This nut holds a joystick valve cartridge down in a mixer's body, with about 3 kN. Heights are from the cartridge's seat.

Cartridge: 25 mm body to a shoulder at 24.4, 19 mm neck to 30.4, 16.5 mm top to 33.4 with a 15.6 x 1.78 O-ring round it. Its 8 mm stem pivots at 28.3 and leans up to 19.4°.

Body: M30 x 1 thread from 16.5 to 23.3, then a 30.6 mm bore to 28 for a 27 x 2 O-ring.

Water up to 80 °C stands round the nut to a height of 32 and must not reach the stem. A domed cap, 15.8 mm inside radius about the pivot, moves with the stem above it. Caretakers must be able to undo the nut from above with a common tool. 20,000 a year.

Besides clamping, the nut has to be a dam, so its wall is unbroken from the outer O-ring to a mouth at 40.3 mm, 8 mm above the water. It is turned from the drinking-water kind of brass CW617N, which still holds about 2% lead, and chromed, with the clamping face, seal faces and thread cut in one chucking.

The top is a sphere of 15.25 mm radius about the pivot, which leaves 0.55 mm under the cap at every lean. The mouth is 18 mm wide; the stem clears it by 0.5 mm at 19.4°.

A 27.6 mm groove in the 30.6 mm bore squeezes the 2 mm cord by 25%. Inside, a 19.2 mm bore squeezes the neck O-ring by 24%, with a chamfer to lead it in. The 24 mm hexagon is cut into the sphere above the body, so a box spanner reaches it from above and the thread stays whole.

The part in FreeCAD (millimetres):

```python
"""Cartridge nut. Clamps the cartridge; its wall is unbroken from the O-ring up to the mouth, and keeps the water off the stem.
z = 0 is the nut's lower end, 18.2 mm above the cartridge's seat. SEAT_Z, PIVOT_Z and NUT_Z count from the deck that the mixer stands on."""

import FreeCAD as App
import Part
from FreeCAD import Vector
from math import asin, cos, radians, sin, sqrt

LEAD = 0.7
EDGE = 0.3
CART_D = 25
CART_H = 24.4
CART_NECK_D = 19
CART_TOP_D = 16.5
PIVOT_H = 28.3
SEAT_Z = 111.5
NUT_D = 30
PIVOT_Z = SEAT_Z + PIVOT_H
NUT_SKIRT, NUT_SEAL_TO, NUT_LIP_TO, NUT_THREAD, NUT_PLAY, SEAL_LEAD = 6.2, 14.8, 16.5, 5.1, 0.2, 0.6
GROOVE_D, GROOVE_W, NUT_LAND_D = 27.6, 2.65, 30.5  # for O-ring 27 x 2
NUT_AF, NUT_HEX_FROM, NUT_MOUTH = 24, 10.5, 18
NUT_Z = SEAT_Z + CART_H - NUT_SKIRT
NUT_PIVOT = PIVOT_Z - NUT_Z
NUT_H = NUT_PIVOT + sqrt(NUT_LAND_D ** 2 - NUT_MOUTH ** 2) / 2 - EDGE

r, land, groove_top = NUT_D / 2, NUT_LAND_D / 2, NUT_THREAD + GROOVE_W
skirt_r, neck_r, lip_r = (CART_D + NUT_PLAY) / 2, (CART_NECK_D + NUT_PLAY) / 2, (CART_TOP_D + NUT_PLAY) / 2
dome_angle = asin((NUT_H - NUT_PIVOT) / land)  # from the pivot's level up to the flat top

outside = Part.makePolygon([
    Vector(skirt_r, 0, 0),
    Vector(r - LEAD, 0, 0),
    Vector(r, 0, LEAD),
    Vector(r, 0, NUT_THREAD),
    Vector(GROOVE_D / 2, 0, NUT_THREAD),
    Vector(GROOVE_D / 2, 0, groove_top),
    Vector(land, 0, groove_top),
    Vector(land, 0, NUT_PIVOT),
])
dome = Part.Arc(
    Vector(land, 0, NUT_PIVOT),
    Vector(land * cos(dome_angle / 2), 0, NUT_PIVOT + land * sin(dome_angle / 2)),
    Vector(land * cos(dome_angle), 0, NUT_H),
).toShape()
inside = Part.makePolygon([
    Vector(land * cos(dome_angle), 0, NUT_H),
    Vector(NUT_MOUTH / 2, 0, NUT_H),
    Vector(NUT_MOUTH / 2, 0, NUT_LIP_TO),
    Vector(lip_r, 0, NUT_LIP_TO),
    Vector(lip_r, 0, NUT_SEAL_TO),
    Vector(neck_r, 0, NUT_SEAL_TO),
    Vector(neck_r, 0, NUT_SKIRT + SEAL_LEAD),
    Vector(neck_r + SEAL_LEAD, 0, NUT_SKIRT),
    Vector(skirt_r, 0, NUT_SKIRT),
    Vector(skirt_r, 0, 0),
])
profile = Part.Face(Part.Wire(outside.Edges + [dome] + inside.Edges))
nut = profile.revolve(Vector(0, 0, 0), Vector(0, 0, 1), 360)

# hexagon for a box spanner
hex_r = NUT_AF / sqrt(3)
corners = [Vector(hex_r * cos(radians(a)), hex_r * sin(radians(a)), NUT_HEX_FROM) for a in range(0, 360, 60)]
hexagon = Part.Face(Part.makePolygon(corners + corners[:1])).extrude(Vector(0, 0, NUT_H))
around_hex = Part.makeCylinder(NUT_D, NUT_H, Vector(0, 0, NUT_HEX_FROM)).cut(hexagon)

result = nut.cut(around_hex)
Part.show(result)
```
